This is the left side frame of a battery pendulum that swings on an axle inside an underwater vehicle. Coordinates are (aft, up) in mm from the axle.

It carries:
- a flanged bearing, 21 mm outside, at (0, 0);
- a steel keel on M4 screws at (±13, −90.5);
- a battery 93 wide, from −85 to −17 up, strapped on, under M3 pillars at (±30, −13.5);
- a modem on M3 posts at (−16 and 40, 22 and 60);
- a motor driver on M3 at (21.5 and 76.5, 2);
- M4 spacers at (72.1, 46.8) and (85.9, −4.5);
- a gear motor, 10 mm boss at (−49.3, 22), on M3 screws at (−51.3, −4.5), (−67.7, 2.8), (−37.9, 25.6) and (−54.3, 32.9);
- a 5 mm stop pin at (0, −32);
- a cable grommet for a 26 mm hole at (72, 26.5).

A camera swings close to the inner face. Stay within radius 99. Keel, battery and its cradle weigh 0.74 kg. Inside is dry. 400 a year.

Everything mounts square to one plane, so a flat plate does the job: 5052 aluminium, 2.5 mm thick, laser-cut, then bored, reamed and tapped. The inner face stays flat for the camera.

The outline follows the load and the holes. A leg 40 mm wide goes down to the keel; it is narrower than the battery, so the strap can pass round it. One arm reaches ahead to the gear motor, one aft to driver, spacers and grommet, and a frame above carries the modem. The edge runs about 5 mm or more outside the outer holes' centres, and the middle of the frame is cut out. All of it stays within a radius of 97.4.

With the vehicle on its side, 7.3 N pull on the leg about 46 mm from its top. That is 0.34 N m on 42 mm³, or 8 MPa.

The bearing and stop pin holes are reamed 0.02 under size for a press fit. M3 threads are cut straight into the plate, which gives five turns. Keel, spacer and motor screws get clearance holes.

The part in CadQuery (millimetres):

```python
"""Left cheek."""

import math
import cadquery as cq

CHEEK_T = 2.5
CHEEK_EDGE = 5
CHEEK_NECK = 21
CHEEK_LEG = 40
SWING_R = 97.5
SPACER_R = 86
SPACER_ANGLES = (33, -3)
KEEL_TOP = -85
KEEL_SCREW_X = 13
KEEL_SCREW_Z = -90.5
PACK_H = 68
PACK_PLAY = 0.5
PACK_STOP_X = 30
PITCH_MODULE = 1
PITCH_TEETH = 90
PITCH_PINION_TEETH = 18
PITCH_CENTRES, PITCH_MOTOR_ANGLE = PITCH_MODULE * (PITCH_TEETH + PITCH_PINION_TEETH) / 2, 24  # above the nose
STOP_R = 32
STOP_D = 5
WORM_HOLES = [(x, y) for x in (-25, 8) for y in (-9, 9)]  # of the 46 x 32 worm gear motor
WINDOW_AT = (72, 26.5)
WINDOW_D = 26
MODEM_AT = (12, 41)
MODEM_HOLES = (56, 38)
DRIVER_AT = (49, 2)
DRIVER_HOLES = 55


def sin(degrees):
    return math.sin(math.radians(degrees))


def cos(degrees):
    return math.cos(math.radians(degrees))


def corners(width, height, at=(0, 0)):
    return [(at[0] + i * width / 2, at[1] + j * height / 2) for i in (-1, 1) for j in (-1, 1)]


PIN_PRESS = 0.02  # dowel holes are reamed this much under size


def turned(x, y, degrees):
    return x * cos(degrees) - y * sin(degrees), x * sin(degrees) + y * cos(degrees)


KEEL_SCREWS = [(-KEEL_SCREW_X, KEEL_SCREW_Z), (KEEL_SCREW_X, KEEL_SCREW_Z)]
SPACERS = [turned(SPACER_R, 0, angle) for angle in SPACER_ANGLES]
PINION_AT = turned(-PITCH_CENTRES, 0, -PITCH_MOTOR_ANGLE)
WORM_SCREWS = [turned(-PITCH_CENTRES - y, x, -PITCH_MOTOR_ANGLE) for x, y in WORM_HOLES]
MODEM_SCREWS = corners(*MODEM_HOLES, MODEM_AT)
DRIVER_SCREWS = [(DRIVER_AT[0] + side * DRIVER_HOLES / 2, DRIVER_AT[1]) for side in (-1, 1)]
PACK_STOPS = [(side * PACK_STOP_X, KEEL_TOP + PACK_H + PACK_PLAY + 3) for side in (-1, 1)]


def cheek_holes():
    """A cheek's clearance holes, as (diameter, places); its tapped M3 holes; and its stop pin's diameter and place."""
    return [(4.5, KEEL_SCREWS + SPACERS), (3.4, WORM_SCREWS)], MODEM_SCREWS + DRIVER_SCREWS + PACK_STOPS, (STOP_D, (0, -STOP_R))


def cheek_blank():
    """A leg down to the keel, a frame above for a board, an arm ahead for a motor, and one aft for driver, spacers and cables."""
    (front, low), _, _, (rear, high) = MODEM_SCREWS
    edge, leg, (x, z) = CHEEK_EDGE, CHEEK_LEG / 2, SPACERS[0]
    tail = [(leg, -SWING_R), (leg, -CHEEK_NECK), (SPACER_R + edge + 1, 10 - CHEEK_NECK), (SPACER_R + edge + 1, 30), (x + edge, z + edge + 1), (rear + edge, z + edge + 1), (rear + edge, high + edge), (front - edge, high + edge)]
    pad = [turned(-PITCH_CENTRES + u, v, -PITCH_MOTOR_ANGLE) for u, v in ((9 + edge, 8 + edge), (-9 - edge, 8 + edge), (-9 - edge, -25 - edge), (9 + edge, -25 - edge))]
    nose = [(front - edge, low + edge), *pad]
    frame = (
        cq.Workplane("XY")
        .box(rear - front - edge, high - low - edge - 2, 3 * CHEEK_T)
        .edges("|Z")
        .fillet(8)
        .translate(((front + rear) / 2, (low + high) / 2 + 1, 0))
    )
    return (
        cq.Workplane("XY")
        .polyline([*tail, *nose, (-PACK_STOP_X - edge - 1, -CHEEK_NECK), (-leg, -CHEEK_NECK), (-leg, -SWING_R)])
        .close()
        .extrude(CHEEK_T)
        .intersect(cq.Workplane("XY").circle(SWING_R - 0.1).extrude(CHEEK_T))
        .edges("|Z")
        .fillet(edge - 2)
        .cut(frame)
    )


holes, threads, (pin, pin_at) = cheek_holes()
plate = cheek_blank().faces(">Z").workplane(origin=(0, 0, 0))
for d, places in [(WINDOW_D, [WINDOW_AT]), (11, [PINION_AT]), *holes, (3, threads), (pin - PIN_PRESS, [pin_at]), (21 - PIN_PRESS, [(0, 0)])]:
    plate = plate.pushPoints(places).hole(d)

result = plate
```
